We need the rear end of a 40 mm square motor, 1,800 a year. It holds the bearing, cools the control board and carries the connector. Datum: stator face, z rearward, y up, seen from behind.

- Stator: bore 22; M2 tie screws at radius 21, 32.5° and every 90°, reaching z 4.6; 2 mm dowel at radius 21, 237.5°.
- Mounting: M3 screws at radius 24, 45° and every 90°, heads seated at z −30.4. The stator's corners are notched for them, in to x and y 13.5.
- Bearing 13 × 4, z −1.1 to 2.9, 19 N, sliding; behind it a 0.3 shim and an 11.5 mm spring, 1.85 high, 17 N.
- Winding: diameter 37.4 to z 5.1. Sleeved pins, 1.8 mm, at radius 15.6; 0, 180, 270°.
- Sensor magnet holder: diameter 7.6, to z 6.4.
- Board: underside z 8.7; M2 screws at (15.1, −8.6), (−8.6, −15.1), (−15.1, 8.6). Hot transistors underneath.
- Cover: 2 mm on a 0.4 gasket, flush at z 16.5; M2 at (15.9, 9.4) and every 90°.
- Connector: foot at y 23.2 on a 0.8 gasket; M1.6 on 30.8 × 11.5 about x 2.5, z 8.25. Its 19.3 × 5.8 board hangs below, about x 1.95, z 9.55. From that an 18 × 2 pin header, about x 2.15, z 11.15, plugs into the control board's socket; its pins reach down to y 13.

One wall has to do most of the work here: it separates winding from board, backs the bearing and draws off the transistors' heat. I mill the piece from aluminium 6061-T6, which conducts well and needs no casting tool at this volume.

The 21.99 mm spigot and 13.02 mm bearing seat are cut in one set-up. Behind the seat, a step at z 3.55 stops the shim after 0.35 mm, and a 12 mm well holds the spring.

The wall runs from z 5.3 to 6.6. Seats at z 8.7 carry the board, which leaves 2.1 mm for transistors and thermal pads. Holes of 2.6 mm pass the sleeved pins.

Tie-screw holes end at z 7 and cover-screw holes at z 8.9, so both fit in the same corners.

The pad on top is 35 mm wide. It fills the upper right notch, so no straight driver reaches that M3 screw from behind. The screw goes in from the side, through the stator's notch: of the 30.4 mm between its seat and the housing, a 3 mm socket head leaves 27.4 mm, and the short arm of a 2.5 mm hex key takes about 20 mm. A land rises 0.8 mm through the gasket, so the plug's push goes into metal. The window gives the small board 0.15 mm play. A notch in the lower rim lets a blade under the cover.

CAD program (build123d, mm):

```python
"""Rear housing."""

import math
from build123d import *

SIDE, LENGTH = 40, 51.5
HALF = SIDE / 2
NOTCH, NOTCH_R = 13.5, 3.5  # corner notches clear the heads of M3 mounting screws
CORNER_R, EDGE = 0.5, 0.25
QUARTERS = (0, 90, 180, 270)
SHEET, STATOR_SHEETS = 0.35, 82
STACK = SHEET * STATOR_SHEETS
BORE = 22
DOWEL_D = 2
DOWEL_IN = 3
DOWEL_DRILL = 3.8
DOWEL_HOLE = DOWEL_D + 0.02  # room for retaining compound
DOWEL_ANGLE = 237.5
FLANGE_T = 6.3
MOUNT_EDGE = 0.15
TIE_CIRCLE = 42
TIE_ANGLE = 32.5
SPIGOT_D, SPIGOT_H = BORE - 0.01, 1.5  # centres each end piece in the first four sheets of the stator's bore
COIL_ROOM_D = 38
LEAD_IN = 0.3
FRONT_BEARING = (6, 13, 5, 8.2)  # 686ZZ
REAR_BEARING = (5, 13, 4, 7.6)  # 695ZZ
SEAT_D = FRONT_BEARING[1] + 0.02
SHIM = (9, 12.8, 0.3)  # carries the spring's force to the rear outer ring
WAVE_GAP = 1.85
WAVE_WELL = 12
END_STOP = 0.35  # pushed in so far, the shim lands on the step round the spring's well
HOUSING_Z = FLANGE_T + STACK
HOUSING_L = LENGTH - HOUSING_Z
PAD_W, PAD_TOP = 35, 22.4
PAD_X = HALF - PAD_W / 2
REAR_ROOM_DEPTH, WALL_BACK, WALL_BORE = 5.3, 6.6, 8.6
REAR_BEARING_S = -1.1
SHIM_BACK = REAR_BEARING_S + REAR_BEARING[2] + SHIM[2]
REAR_SEAT_FLOOR, WELL_FLOOR = SHIM_BACK + END_STOP, SHIM_BACK + WAVE_GAP
TIE_TAP, TIE_DRILL = 5.6, 7
RIM, RIM_R, LEDGE, POCKET_R = 0.8, 2.9, 1.2, 2.2
COVER_T = 2
COVER_SCREW = (15.9, 9.4)
COVER_GASKET_SET = 0.4
COVER_SEAT = HOUSING_L - COVER_T - COVER_GASKET_SET
PRY_W = 4.4  # a notch in the underside's rim lets a blade under the cover
COVER_TAP = 4.3
COVER_DRILL = 5.2
COVER_BOSS = (14.2, 7.2)  # the corner of the bosses for the cover screws
BOARD_BOSS = (6.3, 12.8)  # the corner of the seats under the board
PHASE_ANGLES, PHASE_R = (0, 270, 180), 15.6  # U, V, W
PIN_WAY = 2.6
BOARD_S = 8.7
BOARD_SCREW = (15.1, -8.6)
GASKET_SET = 0.8
LAND_L, LAND_W, LAND_R = 22.3, 10.3, 1.8  # stands up through the gasket and takes the plug's push
WINDOW_X, WINDOW_Y, WINDOW_R = (-9.25, 10.35), (-1.75, 4.35), 1.6
WINDOW_DEPTH = PAD_TOP - HALF + RIM + LEDGE + 0.5
PLATE_SCREWS = (30.8, 11.5)
PLATE_TAP, PLATE_DRILL = 3.3, 3.85
TIE_SCREW = (2, 0.4, 3.5, 1.3, 3.9, 0.4)  # JIS B 1188
PLATE_SCREW = (1.6, 0.35, 3.1, 1.3, 3.9, 0.5)
BOARD_PAN = (2, 0.4, 4, 1.6, 0, 0)  # ISO 7045
ON_FLOOR = (Align.CENTER, Align.CENTER, Align.MIN)
HANGING = (Align.CENTER, Align.CENTER, Align.MAX)


def turned(point, angle):
    """A point turned about the shaft's axis."""
    c, s = math.cos(math.radians(angle)), math.sin(math.radians(angle))
    return (point[0] * c - point[1] * s, point[0] * s + point[1] * c, *point[2:])


def all_round(corners):
    return [turned(corner, angle) for angle in QUARTERS for corner in corners]


TIE_HOLES = all_round([turned((TIE_CIRCLE / 2, 0), TIE_ANGLE)])
DOWEL_AT = turned((TIE_CIRCLE / 2, 0), DOWEL_ANGLE)
COVER_HOLES = all_round([COVER_SCREW])
BOARD_HOLES = [turned(BOARD_SCREW, angle) for angle in PHASE_ANGLES]
PHASE_HOLES = [turned((PHASE_R, 0), angle) for angle in PHASE_ANGLES]
PLATE_HOLES = [(i * PLATE_SCREWS[0] / 2, j * PLATE_SCREWS[1] / 2) for i in (-1, 1) for j in (-1, 1)]


def rounded(corners):
    """A polygon of (x, y) or (x, y, radius) corners."""
    with BuildSketch() as sketch:
        Polygon(*[corner[:2] for corner in corners], align=None)
        for x, y, radius in (corner for corner in corners if len(corner) == 3):
            fillet(sketch.vertices().sort_by_distance((x, y, 0))[0], radius)
    return sketch.sketch


def notched_square(inset=0, corner=CORNER_R):
    """The body's section, or a line that follows it further in."""
    half, notch = HALF - inset, NOTCH - inset
    return all_round([(half, notch, corner), (notch, notch, NOTCH_R), (notch, half, corner)])


def housing_outline(top=PAD_TOP):
    """The body's section with the connector's pad, which fills one notch and overhangs another."""
    centre = NOTCH + NOTCH_R
    with BuildSketch() as sketch:
        add(rounded(notched_square()))
        with Locations((PAD_X, top)):
            Rectangle(PAD_W, top - centre, align=(Align.CENTER, Align.MAX))
        Rectangle(HALF, centre, align=Align.MIN)
        with Locations((-centre, centre)):
            Circle(NOTCH_R, mode=Mode.SUBTRACT)
        fillet([v for v in sketch.vertices() if centre + 1 < v.Y < top - 1], CORNER_R)
    return sketch.sketch


def chamber_corners(seats=False):
    """The room for the control board; with seats, its floor in front of the board."""
    half, notch = HALF - RIM - LEDGE, NOTCH - RIM - LEDGE
    corners = [(half, COVER_BOSS[1], POCKET_R), (*COVER_BOSS, 2)]
    slant = lambda y: (COVER_BOSS[0] - (y - COVER_BOSS[1]) * math.tan(math.radians(30)), y)
    if seats:
        corners += [(*slant(BOARD_BOSS[1]), POCKET_R), (*BOARD_BOSS, POCKET_R), (BOARD_BOSS[0], half, POCKET_R)]
    else:
        corners += [(*slant(COVER_BOSS[1] + (COVER_BOSS[0] - notch) / math.tan(math.radians(30))), 5), (notch, half, POCKET_R)]
    return all_round(corners)


def window_outline(inset=0):
    """The window in the pad, or a line that follows it further in."""
    (x0, x1), (y0, y1) = WINDOW_X, WINDOW_Y
    with BuildSketch() as sketch:
        with Locations(((x0 + x1) / 2, (y0 + y1) / 2)):
            RectangleRounded(x1 - x0 - 2 * inset, y1 - y0 - 2 * inset, WINDOW_R - inset)
    return sketch.sketch


def half_section(points):
    """A (radius, z) profile, ready to revolve."""
    with BuildSketch(Plane.XZ) as sketch:
        Polygon(*points, align=None)
    return sketch.sketch


def circles_at(part, z, *diameters):
    """The round edges about the axis at one level."""
    edges = part.edges().filter_by(GeomType.CIRCLE).filter_by_position(Axis.Z, z - 0.001, z + 0.001)
    return [e for e in edges if any(abs(2 * e.radius - d) < 0.001 for d in diameters) and math.hypot(e.arc_center.X, e.arc_center.Y) < 0.001]


def rim_at(part, z):
    """The outer edges of the widest face at one level."""
    faces = part.faces().filter_by(Plane.XY).filter_by_position(Axis.Z, z - 0.001, z + 0.001)
    return max(faces, key=lambda face: face.bounding_box().size.X).outer_wire().edges()


def dowel_hole():
    """A blind hole that runs to -z: drilled with a flat bottom, reamed and chamfered."""
    reamed, drilled = DOWEL_HOLE / 2, DOWEL_D / 2 - 0.05
    with BuildPart() as hole:
        revolve(half_section([(0, 0), (0, -DOWEL_DRILL), (drilled, -DOWEL_DRILL), (drilled, -DOWEL_IN), (reamed, -DOWEL_IN), (reamed, -MOUNT_EDGE), (reamed + MOUNT_EDGE, 0)]), Axis.Z)
    return hole.part


def tapped_hole(thread, pitch, tapped, drilled):
    """A blind tapped hole that runs to -z, drilled with a flat bottom."""
    with BuildPart() as hole:
        Cylinder(thread / 2, tapped, align=HANGING)
        Cylinder((thread - pitch) / 2, drilled, align=HANGING)
    return hole.part


pad = Plane((PAD_X, PAD_TOP, HOUSING_L / 2), x_dir=(-1, 0, 0), z_dir=(0, 1, 0))
with BuildPart() as housing:
    extrude(housing_outline(), HOUSING_L)
    chamfer({*rim_at(housing, HOUSING_L), *housing.faces().sort_by(Axis.Y)[-1].edges()}, EDGE)
    # Stator side: room for the coil ends, spigot, bearing seat and the spring's well
    Cylinder(COIL_ROOM_D / 2, REAR_ROOM_DEPTH, align=ON_FLOOR, mode=Mode.SUBTRACT)
    with Locations((0, 0, -SPIGOT_H)):
        Cylinder(SPIGOT_D / 2, REAR_ROOM_DEPTH + SPIGOT_H, align=ON_FLOOR)
        Cylinder(SEAT_D / 2, REAR_SEAT_FLOOR + SPIGOT_H, align=ON_FLOOR, mode=Mode.SUBTRACT)
    Cylinder(WAVE_WELL / 2, WELL_FLOOR, align=ON_FLOOR, mode=Mode.SUBTRACT)
    chamfer(circles_at(housing, -SPIGOT_H, SEAT_D, SPIGOT_D), LEAD_IN)
    with Locations(Location((*DOWEL_AT, 0), (180, 0, 0))):
        add(dowel_hole(), mode=Mode.SUBTRACT)
    with Locations(*[Location((x, y, 0), (180, 0, 0)) for x, y in TIE_HOLES]):
        add(tapped_hole(*TIE_SCREW[:2], TIE_TAP, TIE_DRILL), mode=Mode.SUBTRACT)
    # Back: seat of the cover, room for the board, and its floor
    for level, corners in ((COVER_SEAT, notched_square(RIM, RIM_R)), (BOARD_S, chamber_corners()), (WALL_BACK, chamber_corners(seats=True))):
        with BuildSketch(Plane.XY.offset(level)):
            add(rounded(corners))
        extrude(amount=HOUSING_L, mode=Mode.SUBTRACT)
    with Locations((0, -HALF, COVER_SEAT)):
        Box(PRY_W, 2 * (RIM + LEDGE), HOUSING_L, align=ON_FLOOR, mode=Mode.SUBTRACT)
    with Locations((0, 0, BOARD_S)):
        Hole(WALL_BORE / 2)
        with Locations(*PHASE_HOLES):
            Hole(PIN_WAY / 2, BOARD_S - REAR_ROOM_DEPTH)
        with Locations(*BOARD_HOLES):
            Hole(BOARD_PAN[0] / 2, BOARD_S - REAR_ROOM_DEPTH)
    with Locations(*[(x, y, COVER_SEAT) for x, y in COVER_HOLES]):
        add(tapped_hole(*BOARD_PAN[:2], COVER_TAP, COVER_DRILL), mode=Mode.SUBTRACT)
    # Pad: the connector's land, the window for its board, and the plate's screws
    with BuildSketch(pad):
        RectangleRounded(LAND_L, LAND_W, LAND_R)
    extrude(amount=GASKET_SET)
    with BuildSketch(pad):
        add(window_outline())
    extrude(amount=WINDOW_DEPTH, both=True, mode=Mode.SUBTRACT)
    with Locations(pad), Locations(*PLATE_HOLES):
        add(tapped_hole(*PLATE_SCREW[:2], PLATE_TAP, PLATE_DRILL), mode=Mode.SUBTRACT)

result = housing.part
```
